This part carries the control electronics of a driverless pallet stacker, about 4 kg, as one unit that is wired on the bench; 120 are needed a year. It goes on a steel wall with four M6 threads, 374 mm apart across and 230 mm in height.

From the midpoint of the lower two threads, a mounting rail is held by M5 screws 145 mm to each side, 35 mm up. A computer with M4 screws on a 176 × 80 mm pattern is centred 60 mm left and 185 mm up, and a circuit board on M3 standoffs, 92 × 72 mm, 100 mm right and 185 mm up. Screws reach up to 11 mm behind the mounting face. Neighbours leave 203 mm to each side, 41 mm below and 264 mm above.

The screws stick out behind, so the plate cannot lie flat on the wall. It is bent like a hat: a raised face 340 mm wide, 25 mm from the wall at its front, between two flanges that take the M6 screws. The 22 mm behind it clears every screw and lets air rise past the electronics. The bends also stiffen the sheet. It is 400 mm wide over the flanges and 290 mm high.

In 3 mm DC01 an M3 thread has six turns, so the four standoff holes are simply tapped. M4 and M5 would have about four, too few for parts that are changed in service, so those six holes take rivet nuts.

Laser cutting places all the holes in one step, and zinc plating protects the threads without filling them as paint would.

The part in build123d (millimetres):

```python
"""Control plate, drawn as seen from the front: y is the height above the floor that the truck stands on, and z points away from the wall, whose face is z = 0.
The midpoint of the lower two M6 threads is x = 0, y = 830."""

from build123d import *

CLEAR = {3: 3.4, 4: 4.5, 5: 5.5, 6: 6.6, 8: 9, 10: 11, 12: 13.5}
RIVET_NUT = {4: (6, 9.5), 5: (7, 11), 6: (9, 13)}  # hole, and length as set
RACK_W, RACK_ZS, RACK_RISE, RACK_T, RACK_SCREW_X, RACK_SCREW_ZS = 340, (800, 1090), 25, 3, 187, (830, 1060)
COMPUTER_AT = (-60, 1015)
COMPUTER_SCREWS = (176, 80)
BOARD_AT = (100, 1015)
BOARD_SCREWS = (92, 72)
DIN_Z = 865
DIN_SCREWS = 290
SIDES = (-1, 1)
ON_FLOOR = (Align.CENTER, Align.CENTER, Align.MIN)
CUT = Mode.SUBTRACT


def grid(size, centre=(0, 0)):
    """The corners of a rectangle; its two ends if one size is 0."""
    return sorted({(centre[0] + a * size[0] / 2, centre[1] + b * size[1] / 2) for a in SIDES for b in SIDES})


def outline(points, mode=Mode.ADD):
    """A polygon; a third number rounds that corner."""
    corners = [p[:2] for p in points]
    face = Face(Wire.make_polygon(corners))
    for p in points:
        if len(p) > 2:
            face = face.fillet_2d(p[2], [face.vertices().sort_by_distance(p[:2])[0]])
    add(face if face.normal_at().Z > 0 else -face, mode=mode)


def rod(d, zs, at=((0, 0),), on=Location(), mode=Mode.ADD):
    """Cylinders along z between two heights."""
    with Locations(*[on * Pos(*p, min(zs)) for p in at]):
        Cylinder(d / 2, abs(zs[1] - zs[0]), align=ON_FLOOR, mode=mode)


def holes(d, at, zs=(-50, 50), on=Location()):
    rod(d, zs, at, on, CUT)


def folded(points, t, r, hand=1):
    """The section of a bent sheet: one face runs through the points, the metal lies to its left (hand = 1) or right; r is the inner radius, unless a point has its own."""
    p = [Vector(*q[:2]) for q in points]
    normals = [Vector(0, 0, hand).cross(b - a).normalized() for a, b in zip(p, p[1:])]
    near, far = [tuple(p[0])[:2]], [tuple(p[0] + normals[0] * t)[:2]]
    for k, (a, b) in enumerate(zip(normals, normals[1:]), 1):
        radius, outer = (points[k][2:] or (r,))[0], a.cross(b).Z * hand > 0
        near.append((p[k].X, p[k].Y, radius + t * outer))
        far.append((*tuple(p[k] + (a + b) * (t / (1 + a.dot(b))))[:2], radius + t * (not outer)))
    outline(near + [tuple(p[-1])[:2], tuple(p[-1] + normals[-1] * t)[:2]] + far[::-1])


RACK_SCREWS = [(s * RACK_SCREW_X, z) for s in SIDES for z in RACK_SCREW_ZS]

x, rise, edge = RACK_W / 2 - RACK_T, RACK_RISE - RACK_T, RACK_SCREW_X + 13
with BuildPart() as part:
    with BuildSketch(Plane.XZ.offset(-RACK_ZS[1])):
        folded([(-edge, 0), (-x, 0), (-x, rise), (x, rise), (x, 0), (edge, 0)], RACK_T, RACK_T)
    extrude(amount=RACK_ZS[1] - RACK_ZS[0])
    holes(CLEAR[6], RACK_SCREWS)
    holes(RIVET_NUT[5][0], grid((DIN_SCREWS, 0), (0, DIN_Z)))
    holes(RIVET_NUT[4][0], grid(COMPUTER_SCREWS, COMPUTER_AT))
    holes(3, grid(BOARD_SCREWS, BOARD_AT))

result = part.part
```
